Each drive wheel of a 340 kg cleaning robot must follow hollows in the floor. This arm carries the left wheel's gear motor and takes the spring force.

Datum: floor midway between the wheels; x left, y aft, z up.

- Pivot boss: 30 mm in diameter, set through this part at y −220, z 165.
- Gear motor: mounting face at x 357.5, axis at y 0, z 150; 70 mm spigot, four M8 on a 96 mm square.
- Chassis cheek ends at x 353. Tyre: x 370 to 420, 300 mm in diameter.
- Spring and buffer: 56 mm across, standing at x 400, y 14, z 318, with an M8 stud.
- A 10 mm pin fixed to the chassis at y 0, z 235 must stop the swing at 3.5° down and 1° up.
- A 30 × 50 mm box tube joins the inboard face along z 165.
- Load: 1,670 N at the tyre on a ramp's crest.
- 300 a year.

Between cheek and tyre there are 17 mm, so the arm is a flat plate on edge: 8 mm S235 at x 357.5 to 365.5, with 4.5 mm free on each side.

The spring stands over the tyre, close to the line of the wheel load, so the weight hardly twists the arm. To reach it, a tongue rises beside the tyre and bends outward above it, with its top at z 318 and 10 mm between it and the tyre. The tongue is 58 mm wide. Under 1,670 N at a lever of 38.5 mm it sees 1,670 × 38.5/619 = 104 MPa, which S235 bears.

Laser cutting gives the outline, the 70.4 mm spigot hole, the boss hole and the stop slot in one setting. The slot is 11 mm wide for the 10 mm pin and ends the swing both ways. The buffer's M8 hole is tapped in the tongue. The plate is powder coated after its boss and tube are welded on.

CAD program (OpenSCAD, mm):

```openscad
// Left wheel arm.

$fn = 96;
eps = 0.01;

SIDE = 440;
STEEL_T = 5;
CHEEK_X = 348;
WHEEL_D = 300;
AXLE_Z = WHEEL_D / 2;
DRIVE_HOLES = [96, 96];
DRIVE_PILOT = 70;
DRIVE_X = CHEEK_X + STEEL_T + 4.5;
DRIVE_ARM_T = 8;
DRIVE_PIVOT = [-220, 165];
DRIVE_STOP = [0, 235];
DRIVE_SWING = [-3.5, 1];
// over the tyre, so that the weight does not twist the arm
COIL_X = 400;
COIL_Y = 14;
COIL_Z = 318;
COIL_D = 56;
BOSS_D = 30;
CLEAR_M8 = 9;
BEND_R = 10;  // inside the fold

x = DRIVE_X + DRIVE_ARM_T / 2;
y = DRIVE_PIVOT[0];
pivot_z = DRIVE_PIVOT[1];
r = COIL_D / 2 + 1;

function unit(v) = v / norm(v);

// The points of a corner p, rounded if it has a radius.
function turn(before, p, after, radius) =
    radius == 0 ? [p] :
    let (
        a = unit(before - p),
        b = unit(after - p),
        half = acos(a * b) / 2,
        centre = p + unit(a + b) * radius / sin(half),
        first = p + a * radius / tan(half) - centre,
        start = atan2(first[1], first[0]),
        sweep = (180 - 2 * half) * sign(b[0] * a[1] - b[1] * a[0]),
        n = ceil($fn * abs(sweep) / 360)
    )
    [for (i = [0 : n]) centre + radius * [cos(start + sweep * i / n), sin(start + sweep * i / n)]];

// A face through corners [x, y] or [x, y, radius].
module outline(corners) {
    n = len(corners);
    function at(i) = [corners[i % n][0], corners[i % n][1]];
    polygon([
        for (i = [0 : n - 1])
            each turn(at(i + n - 1), at(i), at(i + 1), len(corners[i]) > 2 ? corners[i][2] : 0)
    ]);
}

// Extrudes a face, drawn in y and z, to both sides of the web's middle.
module on_web(thickness) {
    translate([x, 0, 0])
        rotate([90, 0, 90])
            linear_extrude(thickness, center = true)
                children();
}

// The stop as the arm sees it when it has swung by an angle.
function stop_at(angle) =
    let (d = DRIVE_STOP - DRIVE_PIVOT)
    DRIVE_PIVOT + [d[0] * cos(angle) + d[1] * sin(angle), d[1] * cos(angle) - d[0] * sin(angle)];

top = stop_at(DRIVE_SWING[0] + 0.12);
foot = stop_at(DRIVE_SWING[1] - 0.12);

// The bent sheet that carries the coil, with a rounded end.
module bracket() {
    intersection() {
        translate([0, COIL_Y, 0])
            rotate([90, 0, 0])
                linear_extrude(2 * r + 2, center = true)
                    outline([
                        [DRIVE_X, AXLE_Z],
                        [DRIVE_X + DRIVE_ARM_T, AXLE_Z],
                        [DRIVE_X + DRIVE_ARM_T, COIL_Z - DRIVE_ARM_T, BEND_R],
                        [SIDE, COIL_Z - DRIVE_ARM_T],
                        [SIDE, COIL_Z],
                        [DRIVE_X, COIL_Z, BEND_R + DRIVE_ARM_T]
                    ]);
        linear_extrude(COIL_Z + 1)
            outline([
                [0, COIL_Y - r],
                [COIL_X + r, COIL_Y - r, r - 3],
                [COIL_X + r, COIL_Y + r, r - 3],
                [0, COIL_Y + r]
            ]);
    }
}

difference() {
    union() {
        bracket();
        on_web(DRIVE_ARM_T)
            outline([
                [y - 28, pivot_z + 30, 12],
                [y - 28, pivot_z - 26, 12],
                [-120, pivot_z - 26, 40],
                [-62, 84, 15],
                [66, 84, 15],
                [66, 225, 20],
                [COIL_Y + r, 280],
                [COIL_Y - r, 280],
                [-75, 212, 40]
            ]);
    }

    on_web(DRIVE_ARM_T + 2 * eps) {
        translate(DRIVE_PIVOT)
            circle(d = BOSS_D + 0.3);
        translate([0, AXLE_Z]) {
            circle(d = DRIVE_PILOT + 0.4);
            for (i = [-1, 1], j = [-1, 1])
                translate([i * DRIVE_HOLES[0] / 2, j * DRIVE_HOLES[1] / 2])
                    circle(d = CLEAR_M8);
        }
        // ends the swing both ways
        hull()
            for (p = [top, foot])
                translate(p)
                    circle(d = 11);
    }

    translate([COIL_X, COIL_Y, COIL_Z - DRIVE_ARM_T - eps])
        cylinder(d = 8, h = DRIVE_ARM_T + 2 * eps);
}
```
